- Keeps the lid of a pool cleaner shut; one finger frees it with at most 10 N.
- Datum: the rear edge of the opening in the fixed deck, at the deck's underside, mid-width. The lid's hinge lies 253 mm ahead and 34 mm above.
- The deck is 2.5 mm thick and reaches rearward from that edge.
- The lid offers two bosses facing down, 28 mm ahead, 13.2 mm up and 22 mm to each side, for 3.5 mm screws.
- A slot in the lid, 97.2 mm wide, from 5.8 to 14.2 mm ahead of the datum, gives the finger access. The lid's top there is about 23 mm up.
- A filter stands more than 24 mm ahead, up to 3 mm above the datum. Below the deck 60 mm are free.
- Chlorinated water, sun; thousands of openings.
- 20,000 a year.

One acetal moulding can be spring, hook and button, with no metal spring to corrode. Acetal also stands repeated bending.

The spring is a hairpin 66 mm wide with leaves about 2.2 mm thick. It hangs from the lid's two bosses into the free room behind the filter, and comes up again to the finger tab. The long path keeps it soft: with acetal at 2700 MPa and a section of 66 x 2.2³ / 12 = 59 mm⁴, leaves and bend together give about 1 mm at the tab for each newton, so 4 mm take about 4 N. At the tab, 59 mm over the bend, that gives 4 x 59 / 53 mm³ = 4.5 MPa, which acetal bears for good. The barb catches by 1.4 mm, and leaves the deck's edge when the tab has moved about 4 mm.

The barb has 1.5 mm of play under the deck, and 1.6 mm at the deck's edge, as it rises when it bends aside. It rises by about 1.1 mm, so 0.5 mm is left. With 1.1 mm of play only 0.1 mm would be left, less than such mouldings vary, and the barb might rub or stick. Its sloped back lets the lid snap shut. The tab is 96 mm wide, and a fin on it closes the lid's slot. The mould parts across the hairpin, so the whole profile draws sideways; a slide makes the two screw holes.

CAD program (build123d, mm):

```python
"""Latch. A sprung hairpin: a finger pushes the tab forward with about 4 N, and the barb leaves the deck's edge. x runs across, y rearward and z up; the brief's datum lies at (0, 304, 204.8)."""

import math
from build123d import *

WALL = 2.5
DRAFT, FINE_DRAFT = 1, 0.6  # degrees: on housings; on ribs, bores and teeth
SIDES = (1, -1)
SMALL, MID, BIG = 2.9, 3.5, 4.2  # thread-forming screws, ISO 7049 sizes
CLEAR = {SMALL: 3.4, MID: 4, BIG: 4.8}
SEAM = (231, 0.078)
HATCH = [(28, 73.5, 3), (62, 103, 4), (103, 103, 2), (112, 112, 3), (112, 304, 16)]  # the opening under the lid
TAB_WIDE, TAB_Y, TAB_TOP, TAB_THICK = 96, 297.6, 232, 3.6
LATCH_WIDE = 66
LATCH_LEAF = 2.2
LATCH_BEND_Z = 176
LATCH_FOOT_Z = 218
LATCH_SCREWS = (22, 276)
LATCH_CATCH = 1.4
LATCH_PLAY = 1.5  # under the deck; the barb rises about 1.1 as it bends aside


def lean(height, degrees=DRAFT):
    return abs(height) * math.tan(math.radians(degrees))


def rod(d, z0, z1, at=(0, 0)):
    return Solid.make_cylinder(d / 2, abs(z1 - z0), Plane((*at, min(z0, z1))))


def ruled(*wires):
    return Solid.make_loft(list(wires), ruled=True)


def blended(loop, inset=0, place=lambda u, v: (u, v, 0)):
    """A closed outline through (u, v, blend) corners in anticlockwise order, each rounded over its blend."""
    ways = [(Vector(b[:2]) - Vector(a[:2])).normalized() for a, b in zip(loop, loop[1:] + loop[:1])]
    bends = []
    for (u, v, blend), into, out in zip(loop, ways[-1:] + ways, ways):
        mitre = inset / (1 + into.dot(out))
        tip = Vector(u, v) + Vector(0, 0, 1).cross(into + out) * mitre
        blend = blend and max(blend - mitre * into.cross(out).Z, 0.4)
        bends.append([Vector(place(p.X, p.Y)) for p in (tip - into * blend, tip, tip + out * blend)])
    edges = []
    for bend, following in zip(bends, bends[1:] + bends[:1]):
        if bend[0] != bend[2]:
            edges.append(Edge.make_bezier(*bend))
        edges.append(Edge.make_line(bend[2], following[0]))
    return Wire(edges)


def paired(points):
    return [(side * x, y) for x, y in points for side in SIDES]


front, back, tip, leaf = LATCH_SCREWS[1] + 7, TAB_Y, HATCH[-1][1] + LATCH_CATCH, LATCH_LEAF + lean(LATCH_WIDE / 2, FINE_DRAFT)
top, barb, low = LATCH_FOOT_Z + 0.1, SEAM[0] - SEAM[1] * tip - WALL - LATCH_PLAY, LATCH_BEND_Z - 6
hairpin = [(front, top - WALL, 0), (front, low, 5.5), (back - 3, low, 5.5), (tip, barb - 0.9, 0), (tip, barb, 0), (back, barb, 1), (back, top, 0), (back - leaf, top, 0),
           (back - leaf, barb - leaf, 3), (tip - 1.2 * leaf, barb - leaf, 0), (back - 3 - 0.75 * leaf, low + leaf, 3.2), (front + leaf, low + leaf, 3.2), (front + leaf, top, 1.5),
           (LATCH_SCREWS[1] - 5, top, 0), (LATCH_SCREWS[1] - 5, top - WALL, 0)]
tab = [(back - TAB_THICK, top - 2, 0), (back + 0.2, top - 2, 0), (back + 0.2, TAB_TOP + 0.3, 1.2), (back - TAB_THICK, TAB_TOP + 0.3, 1.2),
       *[(back - TAB_THICK - out, TAB_TOP - under, 0) for out, under in ((0, 4.6), (5.9, 4.6), (5.9, 7), (0, 7))]]  # this fin shuts the lid's slot
with BuildPart() as latch:
    for outline, half_width in ((hairpin, LATCH_WIDE / 2), (tab, TAB_WIDE / 2)):
        add(ruled(*[blended(outline, lean(x, FINE_DRAFT), lambda y, z: (x, y, z)) for x in (-half_width, 0, half_width)]))
    add([rod(CLEAR[MID], top - WALL, top, at) for at in paired([LATCH_SCREWS])], mode=Mode.SUBTRACT)

result = latch.part
```
